On a six-rotor drone each arm plugs into a socket in the frame. This one serves an arm that points straight out to the side. Distances are from the craft's centre, along the arm.

- The frame is a ring of welded 6061 box beams, 40 mm high. Two beams meet at 138 mm, with a 33.2 mm hole through their corner. The corner's inner edge lies at 122 mm and its outer edge at 154 mm.
- The mouth lies at 317 mm. A plastic stub with a 33.4 mm bore lies round the socket.
- The arm's spigot is 31 mm f7 and 45 mm long, with an O-ring 5 mm from its collar and M3 threads on top at 292 and 301 mm.
- Behind it sits a connector carrier, 30.8 mm across and 10 mm long. Its inner end must stop at 260.5 mm, and its M3 thread lies on top at 265.5 mm.
- Three motor leads run through.
- Loads at 485 mm: 30 N up in flight, 56 N down in a hard landing.
- Rain; -40 to +45 °C; 100 a year.

The spigot asks for an accurate round bore and the frame for an alloy that welds to 6061. I take drawn 6061-T6 tube, 33 mm outside and 30 mm inside, and turn it. The outside fits the frame's hole and leaves 0.2 mm for glue in the stub.

- **Length:** 204 mm, from the mouth at 317 mm to 113 mm. That is 9 mm past the corner's inner edge, enough for a weld bead inside as well as outside.
- **Bore:** 31 mm H8 for 56.5 mm from the mouth. It ends in a shoulder 0.5 mm high, which stops the carrier. A lead-in at the mouth helps the O-ring enter.
- **Screws:** three 3.2 mm holes on top, each with a 6 mm flat spot so that a sealing screw can seat on the round tube.

The hard landing bends the tube at the outer weld with 56 x 331 = 18,500 N mm. On a section of 1,118 mm³ that is 17 MPa, far below the roughly 100 MPa that 6061 keeps beside a weld.

The model, in CadQuery:

```python
"""Side socket. x runs outward along the arm from the mouth, which lies 317 mm from the craft's centre; z is up."""

import cadquery as cq

M3_CLEAR = 3.2
CHAMFER = 0.5
SOCKET_D, SOCKET_BORE, SOCKET_WALL, SOCKET_DEPTH = 33, 31, 1.5, 56.5
SIDE_SOCKET_L = 204
ARM_SCREW_XS = (-16, -25)
ARM_SCREW_Z = SOCKET_D / 2 - 0.3
ARM_SCREW_SPOT = 6
CARRIER_L = 8
PLUG_BACK = 2
CARRIER_SCREW_X = (CARRIER_L + PLUG_BACK) / 2 - SOCKET_DEPTH
SOCKET_SCREW_XS = (*ARM_SCREW_XS, CARRIER_SCREW_X)

length = SIDE_SOCKET_L

outer, bore, tube = SOCKET_D / 2, SOCKET_BORE / 2, SOCKET_D / 2 - SOCKET_WALL
socket = (
    cq.Workplane("XZ")
    .polyline([(CHAMFER - length, tube), (-length, tube + CHAMFER), (-length, outer), (0, outer), (0, bore + 0.4), (-1, bore),
               (-SOCKET_DEPTH, bore), (-SOCKET_DEPTH, tube)])
    .close()
    .revolve(360, (0, 0, 0), (1, 0, 0))
)

screws = cq.Workplane("XY", origin=(0, 0, ARM_SCREW_Z)).pushPoints([(x, 0) for x in SOCKET_SCREW_XS])
spots = screws.circle(ARM_SCREW_SPOT / 2).extrude(2)
holes = (
    cq.Workplane("XY", origin=(0, 0, ARM_SCREW_Z))
    .pushPoints([(x, 0) for x in SOCKET_SCREW_XS])
    .circle(M3_CLEAR / 2)
    .extrude(3, both=True)
)

result = socket.cut(spots).cut(holes)
```
